Inside a robot's forearm drive a hollow shaft spins at about 2,100 rpm, and four motor leads have to pass through it untouched. Something must stand between them.

- Shaft bore: 19.05 mm.
- Leads: four, each 5 mm, side by side in a square bundle; they are drawn through at assembly.
- Front end: held in a 16 mm bore, 19 deep, that turns slowly with the forearm.
- Rear end: runs in a 16.3 mm bore of a nylon guide. From the front bore's floor to the shoulder there is 311 mm.
- Between these two supports, about 287 mm, it must not touch the shaft.
- No sharp edge may meet the leads.
- Some grease mist; no other load than the leads.
- Needed: 800 a year.

Four 5 mm leads in a square need a circle of 5 × (1 + √2) = 12.1 mm, and the shaft leaves 19.05. A drawn tube of 15.875 mm outside with a 0.9 wall fits between: its bore is 14.1, and 1.6 mm stays free to the spinning shaft all round.

The outside also suits both supports as it comes. It leaves a thin gap for adhesive in the 16 mm bore and 0.2 mm a side to turn in the nylon guide. No machining of the outside is needed.

Stainless steel 304 is stiff enough over the free span in so thin a wall, has a smooth drawn bore, and needs no coating that could flake onto the leads.

The tube is sawn to 310 mm, which leaves a gap of 1 mm at the guide's shoulder. A countersink takes the burr off both mouths, since the leads are pulled across them.

CAD program (CadQuery, mm):

```python
"""Guide tube."""

import cadquery as cq

GUIDE_D = 15.875
GUIDE_WALL = 0.9
GUIDE_FROM = -15
GUIDE_TO = 295

result = (
    cq.Workplane("XY")
    .circle(GUIDE_D / 2)
    .circle(GUIDE_D / 2 - GUIDE_WALL)
    .extrude(GUIDE_TO - GUIDE_FROM)
)
```
